A tracked robot needs a weather cover over its frame and tracks, 200 a year, for sun and rain. Positions are across/rearward from the middle, heights from the glass. The frame's ribs carry it at 103.5; four M4 a side, 25 x 11 apart, centre on ±140.5/-246.5, on a 6° slope. A hood, 228 x 518, seals on top; the bay beneath it stays open. Uprights: 7.4 mm pillars at ±99.5/-241, ±106.5/-5, ±106.5/231; M3 screws at ±60/-241, ±60/231; rods at ±161: 9.5 mm at -58, 8 mm at -41 and 68, the last up to 0.75 off lengthwise, since bent handles vary. Through each side: 25 mm hoses at ±124.5, height 82; M16 socket at -190, height 83; sensor pod, M3 at -252.5 and -219.5, height 77, plug at -236, height 75. Belts reach 188 out and 64 high, wheel flanges 191.5 and 60; both come off sideways. Rear filter: 62 wide, 100 high. Brush links swing under the front, below 31.

One large shell at 200 a year suits vacuum forming: a single hollow tool, and ASA sheet that stands the sun. The wall is 2.5 mm, the skirts have 1.5 degrees of draft, and the outer edges are rounded.

The top is flat for 115 mm either side, where the hood seals. Beyond that the shoulders fall 6 degrees to match the screw seats and shed rain. Wheel flanges reach out as far as the skirts, so each side has an arch 466 mm long and 62 mm high, through which wheels and belts come off with the shell in place. The belts stand 2 mm above the arch's edge, and the sensor pods overhang its front corners, so each is let down 8 mm, once its wheels are out, before it is drawn off. The front rim is raised to 32 mm over the brush links, and a 68 mm notch clears the filter.

A 176 x 434 mm opening gives access to the bay and leaves a rim under the hood's seal. The router trims the edges and a jig places the holes. ASA grows more than an aluminium frame, so pillars get 9.5 mm holes, the M3 screws 6 mm, and the rods 1.5 to 4 mm of room. Warmed by 40 K, the shell outgrows the frame by 1.4 mm at the rear pillars, 478 mm behind its front screws, where round holes would leave 1.05 mm each way. So the holes at ±106.5/231 are lengthwise slots, 9.5 mm wide and 11 long, which leave 1.8. At the rods at -41 it takes 0.75 mm, where 9 mm holes would leave 0.53; theirs are 10 mm, and leave 1.03. At the rods at 68 it takes 1.0 mm, and with a handle 0.75 mm off they need 1.7, where 10 mm holes would leave 1.03; theirs are 12 mm, and leave 2.03.

CAD program (CadQuery, mm):

```python
"""Deck shell."""

import math
import cadquery as cq

CLEAR = {3: 3.4, 4: 4.5, 5: 5.5, 8: 8.2}  # clearance holes
WALL = 2.5  # formed wall
DRAFT = 1.5  # of the skirts
DECK_Z, DECK_FLAT, SHOULDER = 106, 115, 6  # top, half width of its flat middle, fall of the shoulders in degrees
DECK_X, DECK_Y, DECK_RIM = 193, 262, 18  # half sizes at the lowest rim, and its height
TAIL_CHAMFER, TAIL_RIM = 16, 34
ARCH_Y, ARCH_Z, ARCH_R = 233, 62, 27  # wheel opening in each skirt
CHIN_X, CHIN_Z = 166, 32  # the front rim is raised over the brush links
BAY_X, BAY_FRONT, BAY_REAR, BAY_R = 88, -222, 212, 12  # opening under the housing
SHELL_SCREW_X, SHELL_SCREW_DX, SHELL_SCREW_Y, SHELL_SCREW_DY = 140.5, 25, -246.5, 11  # four on each shoulder
SOCKET_Y, SOCKET_Z, SOCKET_D = -190, 83, 16
NOSE_SCREW, SIDE_SCREW_X, SIDE_SCREW_Y = (99.5, -241), 106.5, (-5, 231)
PILLAR_HOLE = 9.5
PILLAR_SLOT = 11  # length of the rear pillars' holes, where the shell outgrows the frame most
DECK_HOLE = 6
POD_Y = -236
POD_Z = 35
POD_SCREW, POD_SCREW_Z = 16.5, 42
POD_LEAD_Z = 40
POD_LEAD_HOLE = 12
ROD_X = 161
BAIL_Y = -58
BAIL_D = 9.525
HANDLE_Y = (-41, 68)
HANDLE_D = 7.938
ROD_ROOM = (1, 2, 4)  # from front to rear, over each rod's diameter in full millimetres
FILTER_NOTCH = (68, 101)
SHOE_Y = 124.5
HOSE_HIGH = 82
HOSE_D = 25
SHELF_SCREW_X = 60
SIDES = (1, -1)  # left, right


def tan(degrees):
    return math.tan(math.radians(degrees))


def paired(x, ys):
    """Points on both sides of the middle."""
    return [(s * x, y) for y in ys for s in SIDES]


HOUSING_SCREWS = paired(NOSE_SCREW[0], [NOSE_SCREW[1]]) + paired(SIDE_SCREW_X, SIDE_SCREW_Y)
SHELF_END_SCREWS = paired(SHELF_SCREW_X, (NOSE_SCREW[1], SIDE_SCREW_Y[1]))
ROD_YS = (BAIL_Y, *HANDLE_Y)


def across(side, x, y, z):
    """A place whose z points outboard on that side, and whose y points up."""
    return cq.Location(cq.Plane((side * x, y, z), (0, side, 0), (side, 0, 0)))


def on_skirt(side, y, z):
    return across(side, DECK_X - (z - DECK_RIM) * tan(DRAFT), y, z) * cq.Location((0, 0, 0), (1, 0, 0), -DRAFT)


def on_shoulder(side):
    """Amid the four shell screws, square to the shoulder."""
    z = DECK_Z - (SHELL_SCREW_X - DECK_FLAT) * tan(SHOULDER)
    return cq.Location((side * SHELL_SCREW_X, SHELL_SCREW_Y, z), (0, 1, 0), side * SHOULDER)


def deck_body(wall=0):
    """The deck's outside, or the room that lies a wall inside it."""
    x, y, low = DECK_X - wall * (1 - tan(DRAFT)), DECK_Y - wall * (1 - tan(DRAFT)), DECK_RIM - wall
    cut = TAIL_CHAMFER - wall * (2 - math.sqrt(2))
    top, flat = DECK_Z - wall, DECK_FLAT - wall * tan(SHOULDER / 2)
    fall = top - (DECK_X + 5 - flat) * tan(SHOULDER)
    section = (
        cq.Workplane("XZ")
        .polyline([(-DECK_X - 5, 0), (DECK_X + 5, 0), (DECK_X + 5, fall), (flat, top), (-flat, top), (-DECK_X - 5, fall)])
        .close()
        .extrude(DECK_Y + 5, both=True)
    )
    body = (
        cq.Workplane("XY", origin=(0, 0, low))
        .polyline([(-x, -y), (x, -y), (x, y - cut), (x - cut, y), (cut - x, y), (-x, y - cut)])
        .close()
        .extrude(DECK_Z, taper=DRAFT)
        .intersect(section)
    )
    if not wall:
        body = body.edges("not <Z").fillet(WALL)
    return body


def skirt_holes():
    """(place, diameter) of every hole through the skirts."""
    holes = []
    for s in SIDES:
        holes += [(on_skirt(s, e * SHOE_Y, HOSE_HIGH), HOSE_D + 0.5) for e in SIDES] + [(on_skirt(s, SOCKET_Y, SOCKET_Z), SOCKET_D + 0.5)]
        pod = on_skirt(s, POD_Y, POD_Z)
        holes += [(pod * cq.Location((k * POD_SCREW, POD_SCREW_Z, 0)), CLEAR[3]) for k in SIDES]
        holes += [(pod * cq.Location((0, POD_LEAD_Z, 0)), POD_LEAD_HOLE)]
    return holes


def deck_holes():
    """(x, y, diameter) of the round upright holes."""
    rods = [(x, y, (BAIL_D if y == BAIL_Y else HANDLE_D)) for x, y in paired(ROD_X, ROD_YS)]
    return [(x, y, math.ceil(d) + ROD_ROOM[ROD_YS.index(y)]) for x, y, d in rods] + [(x, y, PILLAR_HOLE) for x, y in HOUSING_SCREWS if y != SIDE_SCREW_Y[1]] + [(x, y, DECK_HOLE) for x, y in SHELF_END_SCREWS]


def above():
    """A fresh workplane just over the deck."""
    return cq.Workplane("XY", origin=(0, 0, DECK_Z + 1))


def bay():
    return (
        above()
        .moveTo(0, (BAY_FRONT + BAY_REAR) / 2)
        .rect(2 * BAY_X, BAY_REAR - BAY_FRONT)
        .extrude(-15)
        .edges("|Z")
        .fillet(BAY_R)
    )


deck = deck_body().cut(deck_body(WALL))

# wheel arches, and the higher rim of the tail
deck = deck.cut(cq.Workplane("XY").box(2 * (DECK_X + 5), 2 * ARCH_Y, 2 * ARCH_Z).edges("|X").fillet(ARCH_R))
deck = deck.cut(cq.Workplane("XY", origin=(0, DECK_Y, 0)).box(2 * (DECK_X + 5), DECK_Y, 2 * TAIL_RIM))

deck = deck.cut(cq.Workplane("XY", origin=(0, -DECK_Y, 0)).box(2 * CHIN_X, 20, CHIN_Z, centered=(True, True, False)))
deck = deck.cut(cq.Workplane("XY", origin=(0, DECK_Y, 0)).box(FILTER_NOTCH[0], 20, FILTER_NOTCH[1], centered=(True, True, False)))

deck = deck.cut(bay())
for x, y, d in deck_holes():
    deck = deck.cut(above().moveTo(x, y).circle(d / 2).extrude(-15))
# slots for the rear pillars
deck = deck.cut(above().pushPoints(paired(SIDE_SCREW_X, SIDE_SCREW_Y[1:])).slot2D(PILLAR_SLOT, PILLAR_HOLE, 90).extrude(-15))

for s in SIDES:
    deck = deck.cut(
        cq.Workplane(cq.Plane(on_shoulder(s)))
        .rarray(SHELL_SCREW_DX, SHELL_SCREW_DY, 2, 2)
        .circle(CLEAR[4] / 2)
        .extrude(1.5 * WALL, both=True)
    )
for place, d in skirt_holes():
    deck = deck.cut(cq.Workplane(cq.Plane(place)).circle(d / 2).extrude(1.5 * WALL, both=True))

result = deck
```
